Design the piece that turns a robot arm through a right angle between its elbow drive and its forearm. Take the centre of the drive's output face as origin, with z pointing away from the drive. The forearm's face is square to x, at x = 68 mm, centred at z = 47.9 mm.

The drive's flange is 117 mm across, with an 87.9 mm spigot and eight M5 screws on a 100 mm circle that reach 11 mm into your part. The forearm's is 86 mm across, with a 62.9 mm spigot and eight M3 screws on a 73 mm circle that reach 8.5 mm in. Both spigots are 3 mm long. On both faces the screws lie 16 and 48° either side of the y direction, and two 2 mm round keys lie half sunk on the diameter square to y, one at each end of it. They are pushed in from outside until they lie 1.3 mm inside the rim, and are 10 mm long at the drive and 8 mm at the forearm.

It carries 360 Nm at worst. A cable trunk passes from one centre to the other. The outside must be smooth and splash-proof. Quantity: 1000 a year.

The two faces nearly meet at the inner corner, so there's no room for a straight neck. The body's sections fan round that corner instead, from the 117 mm circle to the 86 mm one, and leave no ledge outside.

A curved hollow with two narrower mouths needs a sand core; the outside is gravity die cast in A356, then milled and painted. The wall is 4.5 mm. At the small end that gives 360 Nm / 22,300 mm³ = about 16 MPa. The outer curve crosses the sections aslant, which leaves about 4.2 mm square to the skin there, but on a bigger section.

The screws need blind threads, so that no water follows them in. The M5 threads are 13.6 mm deep and the M3 ones 10 mm. With their drill tips they set end flanges about 17 and 13 mm thick. Pilot bores of 88 and 63 mm, 3.5 mm deep, take the spigots, and half-round grooves take the keys. Behind them openings of 85 and 60 mm let the trunk through and support the core.

The part in FreeCAD (millimetres):

```python
"""Elbow bend."""

import math

import FreeCAD as App
import Part
from FreeCAD import Vector

ELBOW_OFFSET = 129.9
PITCH = {2: 0.4, 3: 0.5, 4: 0.7, 5: 0.8, 6: 1}
LEAD_IN = 0.5
PLAY = 0.02
SPIGOT = 3  # how far a flange's pilot stands out
BOLT_ANGLES = [side + a for side in (90, 270) for a in (-48, -16, 16, 48)]  # link bolts
KEY_D, KEY_SUNK, KEY_ANGLES = 2, 1.3, (0, 180)  # round keys that lie half in each face of a link seam


class Joint:
    """One size of joint. Z runs from the output face to the cap, and the side port faces +X."""

    def __init__(self, neck, port_z, ring, bolt, bolt_length, bolt_r, key, pilot):
        self.neck = neck  # radius at the output ring and at the port
        self.port_z = port_z
        self.ring = ring  # thickness of the output ring
        self.bolt = bolt  # link bolts
        self.bolt_length = bolt_length
        self.bolt_r = bolt_r
        self.key = key  # length of the round keys
        self.pilot = pilot
        self.key_r = neck - KEY_SUNK - key
        self.bolt_depth = bolt_length - ring + 2 * PITCH[bolt]


LARGE = Joint(neck=58.5, port_z=82, ring=8, bolt=5, bolt_length=20, bolt_r=50, key=10, pilot=44)
SMALL = Joint(neck=43, port_z=59, ring=5, bolt=3, bolt_length=14, bolt_r=36.5, key=8, pilot=31.5)
SIZES = (LARGE, SMALL)
BEND_Z, BEND_X, BEND_WALL = ELBOW_OFFSET - LARGE.port_z, 68, 4.5


def polar(r, angle):
    return r * math.cos(math.radians(angle)), r * math.sin(math.radians(angle))


def circle_of(r, angles):
    return [polar(r, a) for a in angles]


def taper(length, angle):
    return length * math.tan(math.radians(angle))


def turned(points):
    """Solid of revolution about Z from (r, z) corners."""
    corners = [Vector(r, 0, z) for r, z in points]
    face = Part.Face(Part.makePolygon(corners + corners[:1]))
    return face.revolve(Vector(0, 0, 0), Vector(0, 0, 1), 360)


def drill_depth(d, depth):
    """Full-diameter depth of the tap drill under a thread."""
    return depth + 1.6 * PITCH[d]


def tapped_hole(d, depth):
    """Cutter for a blind thread that runs down from z = 0."""
    core, end = (d - PITCH[d]) / 2, drill_depth(d, depth)
    return turned([(0, 0), (d / 2, 0), (d / 2, -depth), (core, -depth), (core, -end), (0, -end - taper(core, 20))])


def key_grooves(s):
    """Cutters for the half-round grooves in a link face at z = 0."""
    r = KEY_D / 2 + PLAY
    x, z = polar(r, 135)
    tip = Vector(s.key_r - r, 0, 0)
    shoulder = Vector(s.key_r, 0, r)
    end = 2 * s.neck - s.key_r
    profile = Part.Wire([
        Part.Arc(tip, Vector(s.key_r + x, 0, z), shoulder).toShape(),
        Part.LineSegment(shoulder, Vector(end, 0, r)).toShape(),
        Part.LineSegment(Vector(end, 0, r), Vector(end, 0, 0)).toShape(),
        Part.LineSegment(Vector(end, 0, 0), tip).toShape(),
    ])
    groove = Part.Face(profile).revolve(Vector(0, 0, 0), Vector(1, 0, 0), 360)
    return [groove.rotated(Vector(0, 0, 0), Vector(0, 0, 1), angle) for angle in KEY_ANGLES]


def pilot_bore(s, depth):
    """A port's pilot bore, down from z = 0, with its lead-in."""
    return turned([(0, 0), (s.pilot + LEAD_IN, 0), (s.pilot, -LEAD_IN), (s.pilot, -depth), (0, -depth)])


def port_cutter(s, depth=SPIGOT + 0.5):
    """Pilot bore, key grooves and link bolt threads of a port whose face is z = 0."""
    hole = tapped_hole(s.bolt, s.bolt_depth)
    holes = [hole.translated(Vector(x, y, 0)) for x, y in circle_of(s.bolt_r, BOLT_ANGLES)]
    return Part.makeCompound([pilot_bore(s, depth)] + key_grooves(s) + holes)


def bend_body(wall=0):
    """Sections that fan round the elbow from the large ring to the small port."""
    sections, fullness, steps = [], 2.35, 6
    for k in range(steps + 1):
        c, n = (abs(v) for v in polar(1, 90 * k / steps))
        swell = (c ** fullness + n ** fullness) ** (-1 / fullness)
        inner = Vector(BEND_X - (BEND_X - LARGE.neck) * c, 0, (BEND_Z - SMALL.neck) * n)
        outer = Vector(BEND_X - (BEND_X + LARGE.neck) * c * swell, 0, (BEND_Z + SMALL.neck) * n * swell)
        middle = (inner + outer) * 0.5
        across = (outer - inner).normalize()
        long, wide = (outer - inner).Length / 2 - wall, SMALL.neck + (LARGE.neck - SMALL.neck) * c - wall
        points = [middle - across * (long * x) + Vector(0, wide * y, 0) for x, y in circle_of(1, range(0, 360, 10))]
        curve = Part.BSplineCurve()
        curve.interpolate(Points=points, PeriodicFlag=True, Parameters=[float(i) for i in range(37)])
        sections.append(Part.Wire([curve.toShape()]))
    return Part.makeLoft(sections, True, False, False, 8)


def bend_room():
    """Cored hollow between the two bolt flanges."""
    low, back = (drill_depth(s.bolt, s.bolt_depth) + 2.5 for s in SIZES)
    room = bend_body(BEND_WALL).common(Part.makeBox(200, 200, 200, Vector(BEND_X - back - 200, -100, low)))
    large_mouth = Part.makeCylinder(LARGE.pilot - 1.5, low + 2, Vector(0, 0, -1))
    small_mouth = Part.makeCylinder(SMALL.pilot - 1.5, back + 2, Vector(BEND_X - back - 1, 0, BEND_Z), Vector(1, 0, 0))
    return room.fuse([large_mouth, small_mouth]).removeSplitter()


large_port = port_cutter(LARGE)
large_port.Placement = App.Placement(Vector(0, 0, 0), App.Rotation(Vector(1, 0, 0), 180))
small_port = port_cutter(SMALL)
small_port.Placement = App.Placement(Vector(BEND_X, 0, BEND_Z), App.Rotation(Vector(0, 1, 0), 90))

bend = bend_body().cut(bend_room())
bend = bend.cut(large_port)
bend = bend.cut(small_port)

result = bend
Part.show(result)
```
